- First gear on the motor shafts of three small drives in a floor robot: two for the wheels, one for a sweeping brush. One piece must serve all three.
- Shaft: 2.0 mm, knurled, standing 4.8 mm out of the wheel motor's face and 5.5 mm out of the brush motor's.
- Mating gears: acetal, module 0.5, 20° pressure angle, profile shift -0.3. The wheel drive has 60 teeth, 2.4 mm wide, at a centre distance of 18.0 mm; the brush drive has 48 teeth, 3.5 mm wide, at 15.0 mm. Measured from the motor's face, the teeth lie from 2.2 to 4.6 mm in the wheel drive and from 2.3 to 5.8 mm in the brush drive.
- Load: up to 13 mN m at 4,400 rpm; lighter at 8,300 rpm.
- Greased and enclosed.
- 600,000 a year, pushed on by a hand press with no measuring.

Both centre distances give the same answer: 2 x 18.0/0.5 - 60 = 12 teeth, and 2 x 15.0/0.5 - 48 = 12. One pinion therefore fits all three motors.

Twelve teeth at 20° would be undercut. Avoiding that takes a shift of (17 - 12)/17 = 0.29, so the profile is shifted by +0.3, which also balances the -0.3 of the mating gears and keeps the centre distances.

It is moulded in PA6, because nylon against acetal wears less than acetal against itself. The tooth force is 13 mN m over 3 mm, or 4.3 N, which is light for module 0.5.

The gear is 3 mm long, so it covers the whole 2.4 mm face of the wheel drive's gear with some room for error. The bore is 1.94 mm, 0.06 mm under the shaft, and the knurl bites into it. Lead-ins at both ends let it go on either way round. The ram stops on the shaft's end, which sets the position without measuring.

The part in CadQuery (millimetres):

```python
"""Pinion. Pressed on until the ram meets the shaft's end."""

import math
import cadquery as cq

WHEEL_STAGES = [(0.5, 12, 60), (0.6, 12, 46), (0.8, 13, 37)]  # module and teeth, from the motor on
PRESSURE_ANGLE = 20
SHIFT = 0.3
BACKLASH = 0.14
PINION_W = 3
LEAD_IN = 0.3


def polar(radius, angle):
    return radius * math.cos(math.radians(angle)), radius * math.sin(math.radians(angle))


def seat(diameter, start, end):
    """A hole for a pin, with a lead-in at both ends."""
    r = diameter / 2
    return (
        cq.Workplane("XZ")
        .polyline([
            (0, start),
            (r + LEAD_IN, start),
            (r, start + LEAD_IN),
            (r, end - LEAD_IN),
            (r + LEAD_IN, end),
            (0, end),
        ])
        .close()
        .revolve(360, (0, 0, 0), (0, 1, 0))
    )


def teeth(module, count, shift):
    """An involute spur gear's outline, with a tooth on +x."""
    pitch, angle = module * count / 2, math.radians(PRESSURE_ANGLE)
    base, tip, root = pitch * math.cos(angle), pitch + module * (1 + shift), pitch - module * (1.25 - shift)
    involute = lambda r: math.tan(math.acos(base / r)) - math.acos(base / r)
    half = lambda r: math.degrees((math.pi / 2 + 2 * shift * math.tan(angle) - BACKLASH / 2) / count + involute(pitch) - involute(r))
    foot = max(base, root)
    flank = (foot, 0.6 * foot + 0.4 * tip, tip)
    outline = cq.Workplane("XY")
    for k in range(count):
        middle = 360 * k / count
        rising = [polar(r, middle - half(r)) for r in flank]
        falling = [polar(r, middle + half(r)) for r in flank[::-1]]
        start = polar(root, middle - half(foot))
        outline = outline.lineTo(*start) if k else outline.moveTo(*start)
        outline = (
            outline.lineTo(*rising[0])
            .threePointArc(*rising[1:])
            .lineTo(*falling[0])
            .threePointArc(*falling[1:])
            .lineTo(*polar(root, middle + half(foot)))
        )
    return outline.close()


module, count, _ = WHEEL_STAGES[0]

result = teeth(module, count, SHIFT).extrude(PINION_W).cut(seat(1.94, 0, PINION_W))
```
